Inner half of a drone arm's folding joint. Datum: arm's axis at the hinge, x outward, z up, mm.
- Inboard: carbon tube, 35 outside, ending at x −27, with an upright 6.05 hole at x −51.
- Outboard: a tongue, 43.2 in diameter, butts at x 11. Its lug, 17 thick with 9 radius, turns 90° towards +y on an upright 5 × 32 pin at (0,10.6). Rubber rings in the lug's faces need a gap of 18.
- A hand-turned locking sleeve surrounds the joint: M45 × 1.5 thread from x −23 to −9, then a 43.4 bore; its mouth, 45.4 in bore, covers x −28 to −23 and presses on a 42 × 2 O-ring.
- Leads pass at y −7.3 in a grommet with a 15 neck, 4 long.
- Load: 180 N upward, 315 outboard.
- Rain, grit and frequent folding.
- 600 a year.

Almost everything here is round about the arm's axis, so the fork is turned first. Slot, pin hole and lead hole are milled afterwards. It is 6061-T6, hard anodised because thread and faces rub at each folding.

The tube is bonded into a 35.2 mm seat, 38 mm long, and a cross pin through its hole backs up the bond. The wall there is 2.4 mm. If it carried the 66 N m at the cross hole alone, it would see about 32 MPa.

The M45 thread gives 12 mm of engagement. Inboard of it a groove 42 mm in diameter holds the O-ring, squeezed (2 − 1.7)/2 = 15 % under the sleeve's mouth.

An 18 mm slot forms two ears, each gripping 7 mm of the pin. The pin lies 11 mm from both the end face and the fork's side, so the tongue can turn a full 90°. The ears are rounded to 11.5 mm to let it swing past. A 4 mm web behind the slot carries the grommet.

The model, in CadQuery:

```python
"""Hinge fork."""

import cadquery as cq

HINGE_R = 285
CLEAR = {2: 2.4, 3: 3.4, 4: 4.5, 5: 5.5}
HEAD_ROOM = {2: 4.4, 3: 6, 4: 8}
TUBE_D = 35
BOND = 0.2
STUB_TO = 258
FITTING_D = 40
FORK_FROM = -65
CROSS_BOLTS = (-51, 81)
BOLT_SEAT = 19.6
CROSS_PIN_D = 6
CROSS_SEAT = 17.8
CROSS_PLAY = 0.05
THREAD_D = 45
THREAD_SPAN = (-23.5, -11)
FACE_X = 11
PIN_D = 5
PIN_L = 32
PIN_GRIP = 0.03
PIN_SEAT = 6
SLOT_W = 18
SLOT_X = -9.5
EAR_R = 11.5
BARREL_D = 43.2
HOLLOW_D = 33
WEB_T = 4
RING_GROOVE = (-26.2, THREAD_SPAN[0], 42)
LEAD_HOLE = 15
LEAD_Y = -7.3
PIN_Y = BARREL_D / 2 - FACE_X
SHOULDER_D, SHOULDER_SPAN = 47, (-33, -29)
EDGE = 0.5

CROSS_HOLE = CROSS_PIN_D + CROSS_PLAY
SEAT_R, FITTING_R, THREAD_R, BARREL_R = (TUBE_D + BOND) / 2, FITTING_D / 2, THREAD_D / 2, BARREL_D / 2


def cross_pin_hole(d=CROSS_HOLE):
    """The pin comes from below and seats under the upper wall, which the cross bolt clamps against it."""
    pin = cq.Workplane("XY").workplane(offset=CROSS_SEAT).circle(d / 2).extrude(-FITTING_D)
    return cq.Workplane("XY").circle(CLEAR[4] / 2).extrude(FITTING_D).union(pin)


def cross_bolt_hole():
    head = cq.Workplane("XY").workplane(offset=BOLT_SEAT).circle(HEAD_ROOM[4] / 2).extrude(FITTING_R)
    return cross_pin_hole().union(head)


FORK_OUTSIDE = [(FORK_FROM, FITTING_R - EDGE), (FORK_FROM + EDGE, FITTING_R), (SHOULDER_SPAN[0], FITTING_R), (SHOULDER_SPAN[1] - 1, SHOULDER_D / 2), (SHOULDER_SPAN[1], SHOULDER_D / 2),
                (SHOULDER_SPAN[1] + 1, THREAD_R), (THREAD_SPAN[1] - 1, THREAD_R), (THREAD_SPAN[1], BARREL_R), (FACE_X - 1, BARREL_R), (FACE_X, BARREL_R - EDGE)]
FORK_BORE = [(FORK_FROM, SEAT_R + EDGE), (FORK_FROM + EDGE, SEAT_R), (STUB_TO - HINGE_R, SEAT_R), (STUB_TO - HINGE_R, HOLLOW_D / 2), (SLOT_X - WEB_T, HOLLOW_D / 2)]

(groove_from, groove_to, groove_d) = RING_GROOVE
body = (
    cq.Workplane("XY")
    .polyline(FORK_OUTSIDE + [(FACE_X, 0), (FORK_BORE[-1][0], 0)] + FORK_BORE[::-1])
    .close()
    .revolve(360, (0, 0), (1, 0))
)
groove = (
    cq.Workplane("XY")
    .polyline([(groove_from, groove_d / 2), (groove_to, groove_d / 2), (groove_to, BARREL_D), (groove_from, BARREL_D)])
    .close()
    .revolve(360, (0, 0), (1, 0))
)
slot = cq.Workplane("XY", origin=(SLOT_X, 0, 0)).box(BARREL_D, 2 * BARREL_D, SLOT_W, centered=(False, True, True))
slot_mouth = (
    cq.Workplane("XZ")
    .polyline([(FACE_X, SLOT_W / 2 + EDGE), (FACE_X - SLOT_W / 2 - EDGE, 0), (FACE_X, -SLOT_W / 2 - EDGE)])
    .close()
    .extrude(BARREL_D, both=True)
)

# the ears are rounded for the tongue to swing past
ear_centre = (FACE_X - EAR_R, BARREL_R - EAR_R, 0)
ear_round = cq.Workplane("XY", origin=ear_centre).circle(EAR_R).extrude(BARREL_D, both=True)
ear_corner = (
    cq.Workplane("XY", origin=ear_centre)
    .rect(2 * EAR_R, 2 * EAR_R, centered=False)
    .extrude(BARREL_D, both=True)
    .cut(ear_round)
)

lead_hole = cq.Workplane("YZ", origin=(0, LEAD_Y, 0)).circle(LEAD_HOLE / 2).extrude(BARREL_D / 2, both=True)
pin_hole = cq.Workplane("XY", origin=(0, PIN_Y, 0)).circle((PIN_D - PIN_GRIP) / 2).extrude(BARREL_D, both=True)
pin_seat = cq.Workplane("XY", origin=(0, PIN_Y, PIN_L / 2)).circle(PIN_SEAT / 2).extrude(BARREL_R)

result = (
    body.cut(groove)
    .cut(slot)
    .cut(slot_mouth)
    .cut(ear_corner)
    .cut(lead_hole)
    .cut(pin_hole)
    .cut(pin_seat)
    .cut(cross_bolt_hole().translate((CROSS_BOLTS[0], 0, 0)))
)
```
